The swinging bracket at the front of a seabed dredger holds the boom's foot between two side walls, and this is the left one, four a year, in seawater and sand. From the boom's foot pin (x forward, z up), an 80 mm pin, the lift cylinder's 60 mm pin lies at (290, −330); a 20 mm back plate meets the wall's inner face at x −170 to −150, z −370 to 145; a 152 mm cross tube butts there at (100, −285); and outside, 15 mm ribs stand upright at x −85, z −360 to 240, and level at z −220, x −77 to 212. The boom's hub runs against the inner face on a 125 mm thrust washer; the foot pin loads this wall with up to 155 kN, the cylinder with 130 kN through its pin and the cross tube, along a line up to 440 mm from the foot pin, and the tracks pass 540 mm below.

Both pins work in the wall's own plane, so a flat plate suits. The cylinder's 130 kN at 440 mm makes 57 kNm; over the back plate's height of 515 mm a 30 mm wall has 1.33 million mm³ and sees 43 MPa. The pins need the thickness more: 130 kN on 60 × 30 mm is 72 MPa if the pin brings it all, and 155 kN on 80 × 28 mm is 69 MPa.

The plate is cut from S355. Both bores are reamed in line with the opposite wall after welding, because the weld's heat moves them. The inner face is then spot-faced, 130 mm across and 2 mm deep, so the thrust washer lies square to the pin.

A 68 mm radius leaves 38 mm of metal round the cylinder's pin, and a concave curve leads from there into the lower edge. The top ends 290 mm above the foot pin. It slopes down to the back plate, and at the upright rib the edge lies only at z 220 to 234. A rib up to z 240 stands up to 20 mm past it, so the rib's designer is asked to end it at z 210, 30 mm lower, which leaves at least 7 mm of plate, square to the sloping edge, for the weld round its end. Both pins are kept at the right wall, so the bores here are plain: threads for keepers would hold nothing, and two at the foot pin would let sand in behind the thrust washer. The rim is broken by 0.5 mm.

CAD program (build123d, mm):

```python
"""Left bracket side. Drawn with x forward and y up, the foot pin at (900, 1100); z runs inward from the outer face."""

import math
from build123d import *

EDGE_BREAK, HAND_OPENING = 0.5, 150  # the chamfer on cut edges that a hand meets, and the least opening that gets it
FOOT = (900, 1100)
PIN_D = 80
SPOT_FACE = (130, 2)
KING_Z = (870, 1250)
BRACKET_T = 30
BRACKET_BACK = 730
BRACKET_BOTTOM = 730
BRACKET_TOP = 1390
LIFT_BASE = (1190, 770)
TRUNNION_D = 60
CYLINDERS = {  # bore, rod, barrel, pin, width of the eyes
    "Swing": (100, 56, 116, 50, 60), "Lift": (125, 70, 146, 60, 80), "Fold": (80, 50, 96, TRUNNION_D, 50), "Tilt": (125, 56, 146, 55, 70)}


def tangents(circles):
    """The straights of a line that runs round circles (x, y, r): r > 0 turns left, r < 0 right, 0 is a corner."""
    out = []
    for (x0, y0, r0), (x1, y1, r1) in zip(circles, circles[1:]):
        way = math.atan2(y1 - y0, x1 - x0) - math.asin((r1 - r0) / math.hypot(x1 - x0, y1 - y0))
        right = Vector(math.sin(way), -math.cos(way))
        out.append((Vector(x0, y0) + right * r0, Vector(x1, y1) + right * r1))
    return out


def edges_round(circles, closed=False):
    runs = tangents([*circles, circles[0]] if closed else circles)
    arcs = [Edge.make_tangent_arc(b, b - a, c) for (a, b), (c, _) in zip(runs, runs[1:] + runs[:closed]) if (c - b).length > 1e-6]
    return [Edge.make_line(a, b) for a, b in runs] + arcs


def outline(*circles):
    """A face bounded by a line round these corners (x, y) and circles (x, y, r), anticlockwise."""
    return Face(Wire(edges_round([(*c, 0)[:3] for c in circles], closed=True)))


def plate(face, t, holes=None, windows=()):
    """A flat piece on z = 0; holes: {diameter: points}."""
    with BuildPart() as part:
        extrude(face, amount=t, dir=(0, 0, 1))
        for d, points in (holes or {}).items():
            with Locations(*points):
                Hole(d / 2)
        for window in windows:
            extrude(window, amount=t, dir=(0, 0, 1), mode=Mode.SUBTRACT)
    return part.part


def spot_faced(body, at, z):
    """A thrust washer's seat in a fork, cut square to the bore after welding"""
    with BuildPart() as part:
        add(body)
        with Locations((*at, z)):
            Cylinder(SPOT_FACE[0] / 2, 2 * SPOT_FACE[1], mode=Mode.SUBTRACT)
    return part.part


BRACKET_BACK_TOP = KING_Z[1] - 5


def bracket_side(inner):
    """Its reamed bores have no threads beside them, since both pins are kept at the right wall."""
    face = outline((BRACKET_BACK, BRACKET_BOTTOM), (1060, BRACKET_BOTTOM - 60, -60), (*LIFT_BASE, 68), (980, BRACKET_TOP - 50, 50), (900, BRACKET_TOP - 50, 50), (BRACKET_BACK, BRACKET_BACK_TOP))
    return spot_faced(plate(face, BRACKET_T, {PIN_D: [FOOT], CYLINDERS["Lift"][3]: [LIFT_BASE]}), FOOT, inner)


body = bracket_side(BRACKET_T)
faces = Plane.XY

with BuildPart() as part:
    add(body)
    rims = [wire for face in part.faces().filter_by(faces) for wire in face.wires() if wire.length > math.pi * HAND_OPENING]
    chamfer([edge for rim in rims for edge in rim.edges()], EDGE_BREAK)

result = part.part
```
